The job here is to clamp an instrument sideways on its carrier plate, with 580 N, from a plate edge that lies well outside the instrument's plinth. Distances run inwards from that edge; heights run from the plate's underside.

The plate is 4 mm thick and has a slot 60 mm wide and 14.5 mm deep, corners R3, which must guide the clamp. The plinth's side is 26 mm in, or up to 27 mm on a small one. The housing overhangs it from height 10 mm. For loading, the clamp moves 1.5 mm out past the edge.

It is drawn in by an M4 screw at height -2 mm, with a head 9 mm wide and 3 mm high. A 9 mm retaining ring, 2.75 mm behind the head, is fitted from below. The screw's thread is in a lug 24 mm wide behind the slot. There is 18 mm of free height under the plate. Ethanol wipes; 600 a year.

With the plinth 26 mm from the edge, the clamp needs reach above the plate. A tongue 24.5 mm long and 66 mm wide lies over the slot and the plate behind it. When it grips, its outer face is 1.5 mm inside the edge. It stands 4.3 mm above the seat, under the housing, and spreads 580 N to about 2 MPa.

Below the plate two tails run back equally far, past the lug. Plate edges caught between tongue and tails in a 4.1 mm groove give a long guide, so the clamp cocks only about 0.2 degrees.

The web in the slot is 10 mm long. When clamped it has 3 mm left to travel, enough for the small plinth.

It is milled from 6061-T6 bar and hard anodised, because the grooves slide. A counterbore 4 mm deep hides the screw's head, a 2.5 mm wall takes its pull, and a pocket open to below admits the ring.

The part in FreeCAD (millimetres):

```python
"""Side anchor.

x = 0 is its outer face, 1.5 mm inside the plate's edge when clamped; inwards is -x.
z = 0 is the plate's underside.
"""

import FreeCAD as App
import Part
from FreeCAD import Vector

BASE_T = 4
BASE_RIGHT = 90
CUT_R = 3
WALL_R = 2.1
SEAT_W = 130
SEAT_PLAY = 1  # the module's plinth is this much shorter and narrower than the seat
CUT_DEPTH = 14.5
CUT_W = 60
ANCHOR_W = 66
ANCHOR_LOW = -8
ANCHOR_HIGH = 8.3
TONGUE_REACH = 24.5
JAW_R = 1
SIDE_INSET = BASE_RIGHT - TONGUE_REACH - (SEAT_W / 2 - SEAT_PLAY)
SIDE_SPARE = 3
SIDE_WEB = CUT_DEPTH - SIDE_INSET - SIDE_SPARE
GUIDE_PLAY = 0.1  # before anodising
WEB_W, GROOVE_LOW, GROOVE_W = CUT_W - GUIDE_PLAY, -GUIDE_PLAY / 2, BASE_T + GUIDE_PLAY
TAIL_REACH, TAIL_W, TAIL_R = TONGUE_REACH, 6, 6.5  # two tails run under the base and keep the jaw from cocking
AXIS_Z, CBORE_D, CBORE_DEPTH = -2, 10, 4
BORE_D, THRUST_T, CLIP_ROOM_W, CLIP_ROOM_Z = 5.5, 2.5, 14, 2.9


def back_box(length, width, low, high, x=0):
    """Box that runs back from x, centred across the anchor."""
    return Part.makeBox(length, width, high - low, Vector(x - length, -width / 2, low))


def upright_edges(box):
    return [e for e in box.Edges if e.BoundBox.ZLength > 1]


def rounded_box(length, width, radius, low, high, x=0):
    """Back box with its four upright edges rounded."""
    box = back_box(length, width, low, high, x)
    return box.makeFillet(radius, upright_edges(box))


reach = TONGUE_REACH
web_l = SIDE_WEB
jaw_z = GROOVE_LOW + GROOVE_W

body = rounded_box(TAIL_REACH, ANCHOR_W, JAW_R, ANCHOR_LOW, GROOVE_LOW)
body = body.cut(rounded_box(2 * TAIL_REACH, ANCHOR_W - 2 * TAIL_W, TAIL_R, ANCHOR_LOW, GROOVE_LOW, -web_l))

web = back_box(web_l, WEB_W, GROOVE_LOW, jaw_z)
web = web.makeFillet(CUT_R, [e for e in upright_edges(web) if e.CenterOfMass.x < -web_l / 2])

jaw = rounded_box(reach, ANCHOR_W, JAW_R, jaw_z, ANCHOR_HIGH)

anchor = body.fuse(web).fuse(jaw).removeSplitter()

room = rounded_box(CLIP_ROOM_W, CLIP_ROOM_W, WALL_R, ANCHOR_LOW, CLIP_ROOM_Z, -CBORE_DEPTH - THRUST_T)
anchor = anchor.cut(room)

axis_start, back = Vector(0, 0, AXIS_Z), Vector(-1, 0, 0)
anchor = anchor.cut(Part.makeCylinder(BORE_D / 2, web_l, axis_start, back))
anchor = anchor.cut(Part.makeCylinder(CBORE_D / 2, CBORE_DEPTH, axis_start, back))

result = anchor.removeSplitter()
Part.show(result)
```
